Between a robot arm's foot and the plate it stands on, we need room for the supply cable to come in from behind and turn up into the arm. Design the piece that makes that room.

Datum is the plate's top and the arm's axis, with 90° to the rear and angles counted anticlockwise from above. The foot is 158 mm across, with an 84 mm opening in the middle. Four M8 bolts on a 138 mm circle, at 45°, run through the foot and your part into the plate. Two 6 mm dowels at 0° and 180° on the same circle run up from the plate through both. The cable is 10 mm thick, in an M16×1.5 gland with a 20 mm hexagon, at 90°. Raise the arm by no more than 40 mm.

Loads are 119 Nm of tilting and 157 Nm of twist. Damp air; ten a year.

A plain ring carries the foot all round and leaves the middle open, so it is turned from thick 6061 tube, then drilled in a jig.

The gland sets the height. Its hexagon is 23 mm over the corners, and a 32 mm ring leaves over 4 mm above and below it, within the 40 mm allowed. The outside matches the foot at 158 mm. The 110 mm bore is wider than the foot's opening and gives the cable room to turn upward. It still leaves a 24 mm wall, so the M8 holes have 9.5 mm of metal inside and 5.5 mm outside.

The gland needs a flat to seat on. Against a round outside its hexagon touches along one line and stands 0.6 to 0.8 mm off at the sides, so a washer under it can't keep the damp out. The thread therefore has a spot face 25 mm across and 1 mm deep, which takes the whole hexagon and leaves 3.5 mm above and below.

Tilting straight towards a bolt is the worst case and puts 119 / 0.138 = 860 N on one, which is little for M8.

Only one dowel hole is reamed, to 6.03 mm. The other is 7 mm and passes its dowel freely, so the two never fight over the spacing. The ring is clear anodised, with the fits masked.

CAD program (CadQuery, mm):

```python
"""Riser."""

import cadquery as cq

ARM_RAIL_TOP = 491
GLAND_THREAD = 16
GLAND_SPOT = (25, 1)  # a flat in the round outside, for the gland's hexagon and its washer
PLATE_T = 12
PLATE_TOP = ARM_RAIL_TOP + PLATE_T
FOOT_Z = 535
FOOT_D = 158
FOOT_PCD = 138
RISER_BORE, RISER_PASS = 110, 7
DOWEL_FREE = 6.03
CLEARANCE = {2: 2.4, 2.5: 2.9, 3: 3.4, 4: 4.5, 5: 5.5, 6: 6.6, 8: 9}

h = FOOT_Z - PLATE_TOP

riser = (
    cq.Workplane("XY")
    .circle(FOOT_D / 2)
    .circle(RISER_BORE / 2)
    .extrude(h)
    .faces("|Z")
    .edges()
    .chamfer(0.5)
)

# One dowel locates it; the other passes free.
riser = (
    riser.faces(">Z")
    .workplane(origin=(0, 0, 0))
    .polarArray(FOOT_PCD / 2, 45, 360, 4)
    .hole(CLEARANCE[8])
    .pushPoints([(FOOT_PCD / 2, 0)])
    .hole(DOWEL_FREE)
    .pushPoints([(-FOOT_PCD / 2, 0)])
    .hole(RISER_PASS)
)

gland = cq.Workplane("ZX", origin=(0, FOOT_D / 2, h / 2))
result = riser.copyWorkplane(gland).cboreHole(
    GLAND_THREAD, *GLAND_SPOT, depth=(FOOT_D - RISER_BORE) / 2 + 1
)
```
